The lower front of a bioreactor station, 500 a year, is one cover that carries three dosing pumps and the mains switch. x runs from the left side, y back from the body's front, z up from the bench.
- A 214 mm vessel stands in front at x 135, y -236.
- Pumps face forward from y -266, at x 397, z 109, 229 and 349. Plates 68 x 70 mm, M3 screws at ±28, ±29. Behind each: a 37 mm motor 7 mm above the axis, and a 9 mm clip 9 left and 26 below. Tubes leave leftward, 18 to 22 mm above and below the axis.
- Door: x 352 to 460, z 52 to 399, inner face y -302. Hinge screws M3, x 443, z 58, 72, 379, 393.
- Rocker switch, opening 46 mm high and 22 wide, at x 430, z 463.
- M4 nuts inside both sides (x 5, 455) at y 70, z 60 and 470; right also y -200, z 37, and y -160 and -60, z 470.
- Base top z 22; hood above z 498; side panels behind y 81.

The vessel needs room on the left while the pumps must come forward on the right. The cover therefore curves from the body's front into a tower through a 152 mm radius, which sheet can't follow together with the pump bay. At 500 a year I cast it in polyurethane, with walls of about 5 mm, and paint it.

Sixteen M3 inserts are cast into 10 mm bosses, because screws would strip threads in the plastic. Each pump window is 42 x 60 mm: it clears the motor by 2.5 mm and reaches down past the clip, yet the pump's plate covers it.

Left of each pump a gap of at least 56 mm lets both tube legs out. Two ribs between the pumps end at y -302, where the door closes on them. The switch face leans back 18 degrees towards the user.

Castings vary, so M4 screws pass 7 mm holes, and the left edge is relieved 1.5 mm inside for shims. A lip at the foot rests on the base.

The part in CadQuery (millimetres):

```python
"""Front cover."""

import cadquery as cq

WIDTH, FLOOR = 460, 20
WALL, EDGE_R, TOWER_R = 5, 12, 6
SEAM_Z, DECK_Z = 498, 514
COVER_BACK, COVER_HOLE, SHIM_T = 80, 7, 1.5  # wide holes and a choice of shims take up the castings' scatter
RECESS_R, TOWER_X, TOWER_KNEE, PUMP_WALL, DECK_FRONT, BAY_FRONT = 152, 304, -200, -266, -238, -305
BROW_Z, BAY_TOP, BAY_X, RIB_END = 427, 400, 351, 438
PUMP_X, PUMP_PITCH, PUMP_DROP = 397, 120, 58
PUMP_Z = [349 - PUMP_PITCH * k for k in range(3)]
SILL_Z = PUMP_Z[-1] - PUMP_DROP
SWITCH_X, SWITCH_Z, SWITCH_CUT = 430, 463, (46, 22)
DOOR_T = 3
KNUCKLE = 4
LEAF_HOLE = 12
LEAF_PITCH = 14
HINGE_X = WIDTH - DOOR_T - KNUCKLE / 2
HINGE_Z = [SILL_Z + 14, BAY_TOP - 14]
SHEET = 2
BULKHEAD_Y = 55
X0, X1, Z0 = WALL, WIDTH - WALL, FLOOR + SHEET
POST_AT = (416, -110)
SADDLE_L = 130
PLATE_SCREWS = [(x, y) for x in (-28, 28) for y in (-29, 29)]
BULKHEAD_FIXINGS = [(70, z) for z in (60, 470)]  # (y, z), on both sides
RIGHT_FIXINGS = [(-200, 37), *[(POST_AT[1] + s * (SADDLE_L / 2 - 15), 470) for s in (-1, 1)]]  # base, saddle
INSERTS = [(PUMP_X + x, z + y) for z in PUMP_Z for x, y in PLATE_SCREWS] + [
    (HINGE_X - LEAF_HOLE, z + s * LEAF_PITCH / 2) for z in HINGE_Z for s in (-1, 1)]


def prism(plane, corners, low, high):
    """A prism through corners (u, v) or (u, v, radius)."""
    sketch = cq.Sketch().polygon([c[:2] for c in corners + corners[:1]])
    for u, v, r in [c for c in corners if c[2:]]:
        sketch = sketch.vertices(cq.selectors.NearestToPointSelector((u, v, 0))).fillet(r).reset()
    return cq.Workplane(plane).workplane(offset=low).placeSketch(sketch).extrude(high - low)


def block(x0, x1, y0, y1, z0, z1):
    return cq.Workplane("XY").box(x1 - x0, y1 - y0, z1 - z0, centered=False).translate((x0, y0, z0))


def slant(y):
    """x of the tower's slanted left face."""
    return TOWER_X + (TOWER_KNEE - y) / 3


def recess(inset, front):
    """The plan's corners from the recess to the tower's front."""
    return [(TOWER_X + inset, inset, RECESS_R + inset), (TOWER_X + inset, TOWER_KNEE, 60), (slant(front) + inset, front)]


def cabinet(inset):
    """The cover's outside, or with an inset the room in it."""
    low, top, front = FLOOR - inset, SEAM_Z + inset, PUMP_WALL + inset
    tower = prism(
        "XY",
        [(100, 30), (100, inset), *recess(inset, BAY_FRONT), (WIDTH - inset, BAY_FRONT), (WIDTH - inset, 30)],
        low, top,
    ).intersect(prism(
        "YZ",
        [(front, low), (front, BROW_Z, 20), (DECK_FRONT + 0.75 * inset, DECK_Z - inset), (30, DECK_Z - inset), (30, low)],
        0, WIDTH,
    ))
    if not inset:
        tower = (
            tower.edges()
            .filter(lambda e: e.BoundingBox().zlen > 1 and e.Center().y < DECK_FRONT)
            .fillet(TOWER_R)
        )
    return (
        block(inset, WIDTH - inset, inset, COVER_BACK + inset, low, top)
        .edges("|Z and <Y").fillet(EDGE_R - inset)
        .union(tower)
    )


def pump_bay():
    """Brow, sill, tube guides and ribs round the pumps."""
    root, nose = PUMP_WALL + WALL - 1, BAY_FRONT
    floors = [z - PUMP_DROP for z in PUMP_Z]
    bay = (
        prism("YZ", [(root, BROW_Z + 1), (nose, BAY_TOP + 13, 6), (nose, BAY_TOP, 5), (root, BAY_TOP)], 0, WIDTH)
        .union(prism("YZ", [(root, SILL_Z), (nose, SILL_Z, 5), (nose, SILL_Z - 14, 6), (root, SILL_Z - 20)], 0, WIDTH))
        .union(prism("YZ", [(root, BAY_TOP + 6), (nose, BAY_TOP + 6), (nose, BAY_TOP - 21, 6), (root, BAY_TOP - 24)], 0, BAY_X))
    )
    for z in floors:
        foot = (z - 31, 6) if z > SILL_Z else (z - 6,)
        bay = bay.union(prism(
            "YZ",
            [(root, z + 29), (root - 16, z + 29, 10), (nose, z + 21, 8), (nose, *foot), (root, foot[0] - 1)],
            0, BAY_X,
        ))
    bay = bay.intersect(prism(
        "XY",
        [(slant(root) + 0.5, root), (slant(nose - 3) + 0.5, nose - 3), (WIDTH - 0.5, nose - 3), (WIDTH - 0.5, root)],
        0, SEAM_Z,
    ))
    bay = (
        bay.faces("%PLANE")
        .filter(lambda f: f.normalAt().x < -0.9 or f.Center().x > WIDTH - 1)
        .edges()
        .filter(lambda e: e.Center().y < root - 1)
        .fillet(4)
    )
    for z in floors[:-1]:
        rib = (
            block(BAY_X - 2, RIB_END, BAY_FRONT + DOOR_T, root, z - 18, z)
            .edges()
            .filter(lambda e: e.Center().x > BAY_X and e.Center().y < root - 1)
            .fillet(7)
        )
        bay = bay.union(rib)
    return bay


cover = (
    cabinet(0)
    .cut(cabinet(WALL))
    .cut(block(X0 - SHIM_T, X0 + 2, BULKHEAD_Y - 3, COVER_BACK + 1, 0, SEAM_Z + 1))  # room for the shims
    .union(pump_bay())
    .union(block(slant(PUMP_WALL), X1 + 1, PUMP_WALL + 2, PUMP_WALL + 24, Z0, Z0 + WALL))  # rests on the base
)

# inserts and openings in the pump wall
pump_wall = cq.Workplane("XZ", origin=(0, PUMP_WALL, 0))
cover = (
    cover
    .union(pump_wall.workplane(offset=-8).pushPoints(INSERTS).circle(10 / 2).extrude(6))
    .cut(pump_wall.pushPoints(INSERTS).circle(4 / 2).extrude(-6))
    .cut(
        pump_wall.pushPoints([(PUMP_X, z - 2) for z in PUMP_Z])
        .rect(42, 60).extrude(-WALL - 2)
        .edges("|Y").fillet(8)
    )
)

# switch opening, square to the sloping front
run, rise = DECK_FRONT - PUMP_WALL, DECK_Z - BROW_Z
switch = cq.Plane(
    origin=(SWITCH_X, PUMP_WALL + (SWITCH_Z - BROW_Z) * run / rise, SWITCH_Z),
    xDir=(0, run, rise),
    normal=(0, -rise, run),
)
cover = cover.cut(cq.Workplane(switch).rect(*SWITCH_CUT).extrude(-WALL - 2))

# fixing holes
cover = (
    cover
    .cut(cq.Workplane("YZ", origin=(-1, 0, 0)).pushPoints(BULKHEAD_FIXINGS).circle(COVER_HOLE / 2).extrude(WIDTH + 2))
    .cut(cq.Workplane("YZ", origin=(X1 - WALL - 1, 0, 0)).pushPoints(RIGHT_FIXINGS).circle(COVER_HOLE / 2).extrude(2 * WALL + 2))
)

result = cover
```
